Left half of a roller's tilting engine cover; 30 a year.

Datum: ground below the drum axis; x back, y right, z up.

- The other half meets it at y = 0.
- The front cover ends near a plane through x 2,435, z 1,880, leaning back 12 degrees; leave a gap.
- A steel rail at y -410 to -470 carries it. The rail's top runs straight between x/z 2,420/1,614, 2,980/1,755, 3,985/1,415, 4,075/1,280 and 5,075/1,280, with the three corners rounded to radii of 1,200, 130 and 60 mm. A 6 mm rib stands on it at y -413, back to x 5,015.
- Clear an air cleaner reaching z 2,165 at x 3,480, y -285, and a cooler (x 4,560 to 4,760) reaching z 1,670 at x 4,690, y -395.
- On the centreline a 130 mm pipe (x 3,380) and a 240 mm pipe (x 4,280) pass the roof; keep 10 mm off.
- Air: 0.15 m2 inward ahead of x 4,560, 0.05 m2 outward behind.
- Tail lamp: M16 stud at 4,895/-550/1,435.
- Sun, rain, 50 K of temperature change.

At thirty a year a part about 2.7 m long can't pay for an injection mould, so I thermoform it over a one-sided tool. ASA stands sun and takes paint. The wall is 6 mm, the edges have a 30 mm radius, and 3 degrees of draft let it leave the tool.

The roof is an arch of 4,380 mm radius that falls toward the tail and clears the air cleaner and, by 14 mm, the cooler. Below, the sill follows the rail and keeps a flange, which rests on a 10 mm elastic bead. ASA grows some 5 mm more than the steel at each end over 50 K, and the bead shears instead of the hood cracking.

Openings are routed afterwards. Forty slots of 190 x 30 mm give 0.165 m2 in front and 0.055 m2 behind. The pipes get 15 mm of air all round, the rib a slot in the flange, the lamp a 17.5 mm hole. The front edge stands 7 mm back from the dividing plane. The middle edge is left for welding to the other half.

CAD program (build123d, mm):

```python
"""Left rear hood."""

import functools
import math
from build123d import *

def sin(a):
    return math.sin(math.radians(a))


def cos(a):
    return math.cos(math.radians(a))


def tan(a):
    return math.tan(math.radians(a))


T6 = 6.35
SIDES = (-1, 1)  # left, right
CLEAR = {3: 3.2, 5: 5.5, 6: 6.6, 8: 9, 10: 11, 12: 13.5, 16: 17.5, 20: 22, 24: 25}
HOOD_WALL, HOOD_EDGE, HOOD_DRAFT, HOOD_SKIRT = 6, 30, 3, 60
CREST_X = 2360
CREST_Z = 2390
REAR_ARCH_R = 4380
ROOF_Y = 480
HOOD_SECTION = [(ROOF_Y, ROOF_Y * tan(HOOD_DRAFT)), (622, 105), (760, 1100)]  # half width, drop below the arch
SEAM, SEAM_LEAN, SEAM_GAP = (2435, 1880), 12, 14
SILL, SILL_RADII, SILL_Y = [(400, 1115), (2980, 1765), (3985, 1425), (4075, 1290), (5600, 1290)], (1200, 130, 60), 445
CREASE, CREASE_RADII = [(1130, 1540), (2960, 2015), (4150, 1565), (4270, 600)], (2000, 340)
CREASE_Y, ARCH_DEPTH, ARCH_LEAN = 680, 185, 31
TAIL_FACETS = [((5085, 0, 1290), (0.91, 0.06, 0.41)), ((4750, 695, 1290), (0.71, 0.71, 0))]
FLOOR_CUT, CUT_R = (1380, 4900), 60  # the opening under the hoods
ROOT_GAP = 0.16
TAIL_LAMP_AT = (4895, 550, 1435)
INTAKE_X = 3380
INTAKE_TUBE = (130, 3)
STACK_X = 4280
STACK_TUBE = (240, 3)
STACK_GAP = 15
VENT_XS, VENT, VENT_YS = (3590, 3800, 4010, 4840), (190, 30), range(45, 440, 42)  # three rows in front of the cooler, one behind it
RAIL_Y = (410, 470)
RIB_X = (2440, 5015)
RIB_Y, RIB_SLOT = RAIL_Y[0] + T6 / 2, (12.7, 14)


def outline(points, radius=0):
    """A polygon that faces up, with rounded corners."""
    face = Face(Wire.make_polygon(points))
    face = face if face.normal_at().Z > 0 else Face(Wire.make_polygon(points[::-1]))
    return face.fillet_2d(radius, face.vertices()) if radius else face


def rounded_line(points, radii):
    """A line through points, with its own radius at each corner."""
    points, edges = [Vector(p) for p in points], []
    start = points[0]
    for before, corner, after, r in zip(points, points[1:], points[2:], radii):
        a, b = (corner - before).normalized(), (after - corner).normalized()
        leg = r * tan(a.get_angle(b) / 2)
        edges += [Edge.make_line(start, corner - a * leg), Edge.make_tangent_arc(corner - a * leg, a, start := corner + b * leg)]
    return Wire([*edges, Edge.make_line(start, points[-1])])


def left_hand(right):
    with BuildPart() as piece:
        add(right)
        mirror(about=Plane.XZ, mode=Mode.REPLACE)
    return piece.part


def facet(point, normal):
    """A face of the hood's core, which lies one edge radius under the skin."""
    return Plane(point, z_dir=normal).offset(-HOOD_EDGE)


def seam_plane(shift):
    return Plane((SEAM[0], 0, SEAM[1]), z_dir=(cos(SEAM_LEAN), 0, -sin(SEAM_LEAN))).offset(shift)


def flared(outline, radii, y, depth, flare, shrink):
    """The room under a rounded line in side view: it starts at y, smaller by shrink, and opens outward by the angle flare."""
    with BuildPart() as room:
        with BuildSketch(Plane.XZ.offset(-y)):
            with BuildLine():
                add(rounded_line(outline, radii))
                Polyline(outline[-1], (outline[-1][0], 0), (outline[0][0], 0), outline[0])
            make_face()
            offset(amount=-shrink, kind=Kind.INTERSECTION)
        extrude(amount=depth, dir=(0, 1, 0))
        draft([f for f in room.faces() if abs(f.normal_at().Y) < 0.1], Plane.XZ.offset(-y), flare)
    return room.part


def hood_blank(radius):
    """The right half of the arch, above the sill; it reaches past the middle, for the forming tool."""
    under = flared(SILL, SILL_RADII, -2 * HOOD_SKIRT, 1000, HOOD_DRAFT, (SILL_Y + 2 * HOOD_SKIRT) * tan(HOOD_DRAFT) - HOOD_EDGE / cos(HOOD_DRAFT))
    with BuildPart() as blank:
        with BuildSketch(Plane.XY.offset(CREST_Z - radius)):
            past = HOOD_SKIRT + HOOD_EDGE
            rows = [(-past, -past * tan(HOOD_DRAFT)), *HOOD_SECTION, (-past, HOOD_SECTION[-1][1])]
            Polygon(*[(CREST_X - radius + drop, y) for y, drop in rows[::-1]], align=None)
            offset(amount=-HOOD_EDGE, kind=Kind.INTERSECTION)
        revolve(axis=Axis((CREST_X, 0, CREST_Z - radius), (0, 1, 0)), revolution_arc=140)
        add(under, mode=Mode.SUBTRACT)
    return blank.part


@functools.cache
def rear_core():
    blank = hood_blank(REAR_ARCH_R)
    arch = flared(CREASE, CREASE_RADII, CREASE_Y - ARCH_DEPTH - HOOD_EDGE / cos(ARCH_LEAN), 300, 90 - ARCH_LEAN, ARCH_DEPTH / tan(ARCH_LEAN))
    with BuildPart() as core:
        add(blank)
        for plane in TAIL_FACETS:
            split(bisect_by=facet(*plane), keep=Keep.BOTTOM)
        split(bisect_by=seam_plane(-HOOD_SKIRT).rotated((0, 0, -HOOD_DRAFT)), keep=Keep.TOP)
        add(arch, mode=Mode.SUBTRACT)
    return core.solid()


def hood_body(core, wall=0):
    return core.offset_3d([], HOOD_EDGE - wall, kind=Kind.ARC)


@functools.cache
def hood_shell(core, end):
    """The right half of a hood as it is formed; end is -1 in front of the seam and 1 behind it."""
    with BuildPart() as shell:
        add(hood_body(core()))
        add(hood_body(core(), HOOD_WALL), mode=Mode.SUBTRACT)
        split(bisect_by=Plane.XZ.offset(-ROOT_GAP / 2), keep=Keep.BOTTOM)
        split(bisect_by=seam_plane(end * SEAM_GAP / 2), keep=Keep.TOP if end > 0 else Keep.BOTTOM)
    return shell.part


def plan_opening(x0, x1, half_width):
    return outline([(x0, -half_width), (x1, -half_width), (x1, half_width), (x0, half_width)], CUT_R)


def floor_opening():
    """What is routed out of the hoods' undersides, leaving a flange."""
    with BuildPart() as waste:
        extrude(plan_opening(*FLOOR_CUT, SILL_Y), CREST_Z)
        extrude(Plane.XZ * outline([(x + 30, z + 80) for x, z in SILL] + [(SILL[-1][0], 0), (SILL[0][0], 0)]), 2 * SILL_Y, both=True, mode=Mode.INTERSECT)
    return waste.part


def tail_lamp_place(side):
    (x, y, z), normal = TAIL_LAMP_AT, TAIL_FACETS[1][1]
    return Plane((x, side * y, z), x_dir=(normal[1], -side * normal[0], 0), z_dir=(normal[0], side * normal[1], 0)).location


def rear_hood_holes(side):
    return [(CLEAR[16], tail_lamp_place(side))]


def skin_holes(listed):
    for d, at in listed:
        with Locations(at):
            Cylinder(d / 2, 4 * HOOD_WALL, mode=Mode.SUBTRACT)


def roof_openings():
    with BuildSketch() as plan:
        for x, (d, _) in ((INTAKE_X, INTAKE_TUBE), (STACK_X, STACK_TUBE)):
            with Locations((x, 0)):
                Circle(d / 2 + STACK_GAP)
        with Locations(*[(x, side * y) for x in VENT_XS for side in SIDES for y in VENT_YS]):
            SlotOverall(*VENT)
    return plan.sketch


side = -1

shell = hood_shell(rear_core, 1)
with BuildPart() as hood:
    add(shell if side > 0 else left_hand(shell))
    add(floor_opening(), mode=Mode.SUBTRACT)
    extrude(Pos(0, 0, SILL[2][1]) * roof_openings(), CREST_Z, mode=Mode.SUBTRACT)
    with BuildSketch():
        SlotCenterPoint((FLOOR_CUT[1], side * RIB_Y), (RIB_X[1], side * RIB_Y), RIB_SLOT[0])
    extrude(amount=SILL[-1][1] + RIB_SLOT[1], mode=Mode.SUBTRACT)
    skin_holes(rear_hood_holes(side))

result = hood.part
```
